A valve actuator's gear train runs between two plates. This lower one also passes the reaction torque to the valve. Positions are (x, y) in mm from the output axis.

- Bushes, outside diameter: 33 at (0, 0); 20 at (-22.56, 69.43); 10 at (-30.48, 114.36) and (5.46, 120.70).
- Pressed 10 mm stop posts: (48.90, -15.96), (-30.18, -41.66), up to 1,900 N sideways each.
- 6 mm pins: pressed at (35.36, 70.56), sliding at (35.36, 99.76).
- M6 screws into the aluminium mounting flange: (±25, 0), (0, ±25).
- M6 screws into pillars above: (-49, -45), (34, -45), (±49, 155).
- 4.2 mm screws into the plastic box: (±9, -45), (±50, 136), (±22, 156).
- Torque: 127 Nm at most.
- Room: 136 mm wide, y from -64 to 200.
- Closed box, -20 to 50 °C; 3,000 a year.

This plate locates the gears' bushes and pins, so its seats must keep their distances under load. Steel does that in a thin flat piece. S235 is laser cut, because a blanking die would not pay at 3,000 a year. The seats for bushes, posts and pins are cut small and then reamed.

Of the reamed seats, those of the stop posts are loaded hardest. In 5 mm of thickness a post's seat sees 1,900 / (10 × 5) = 38 MPa.

The 127 Nm leaves through four screws, 25 mm from the axis: 127 / (4 × 0.025) = 1,270 N each. They sit close round the output bush, so the torque takes a short way into the flange.

The outline is a plain 116 × 218 mm rectangle with 9 mm corners, which leaves at least 8 mm from any hole's centre to the edge. Screw holes are loose, 6.6 mm for M6 and 5 mm for the box screws, so that the reamed seats alone decide where the gear shafts stand. Zinc plating protects it from damp air.

CAD program (FreeCAD, mm):

```python
"""Lower plate."""

from math import cos, radians, sin
import FreeCAD as App
import Part
from FreeCAD import Vector

F05_CIRCLE = 50
PLATE_W = 116
PLATE_L = 218
PLATE_Y = 55
PLATE_T = 5
PILLARS = [(-49, -45), (34, -45), (-49, 155), (49, 155)]
BASE_POSTS = [(side * x, y) for x, y in ((9, -45), (50, 136), (22, 156)) for side in (-1, 1)]
PINION_TEETH = 13
WHEEL_TEETH = 60
MODULES, HEADINGS = (2, 1.25, 1, 1, 0.8, 0.6), (108, 100, 10, -35, -90, 200)
MAIN_BUSH = (28, 33, 22, 38, 2.5)
LARGE_BUSH, SMALL_BUSH = (16, 20, 16, 24, 2), (6, 10, 6, 14, 2)
STROKE = 90
SECTOR_FLANKS = (3, 123)
STOP_R = 48
STOP_SETBACK = 18.5
PIN_FOOT = 6


def polar(r, angle):
    return r * cos(radians(angle)), r * sin(radians(angle))


AXES = [(0, 0)]
for module, heading in zip(MODULES, HEADINGS):
    dx, dy = polar(module * (PINION_TEETH + WHEEL_TEETH) / 2, heading)
    AXES.append((AXES[-1][0] + dx, AXES[-1][1] + dy))
STOPS = []
for side, flank in ((-1, SECTOR_FLANKS[0]), (1, SECTOR_FLANKS[1] + STROKE)):
    stop = App.Rotation(Vector(0, 0, 1), flank).multVec(Vector(STOP_R, side * STOP_SETBACK, 0))
    STOPS.append((stop.x, stop.y))
FLANGE_SCREWS = [polar(F05_CIRCLE / 2, angle) for angle in range(0, 360, 90)]
LOWER_SEATS = [(MAIN_BUSH[1], AXES[:1]), (LARGE_BUSH[1], AXES[1:2]), (SMALL_BUSH[1], AXES[2:4] + STOPS), (PIN_FOOT, AXES[4:6])]
LOWER_HOLES = [(6.6, PILLARS + FLANGE_SCREWS), (5, BASE_POSTS)]
holes = LOWER_SEATS + LOWER_HOLES

plate = Part.makeBox(PLATE_W, PLATE_L, PLATE_T, Vector(-PLATE_W / 2, PLATE_Y - PLATE_L / 2, 0))
plate = plate.makeFillet(9, [e for e in plate.Edges if e.BoundBox.ZLength > PLATE_T / 2])
plate = plate.cut([Part.makeCylinder(d / 2, PLATE_T, Vector(x, y, 0)) for d, places in holes for x, y in places])

result = plate
Part.show(result)
```
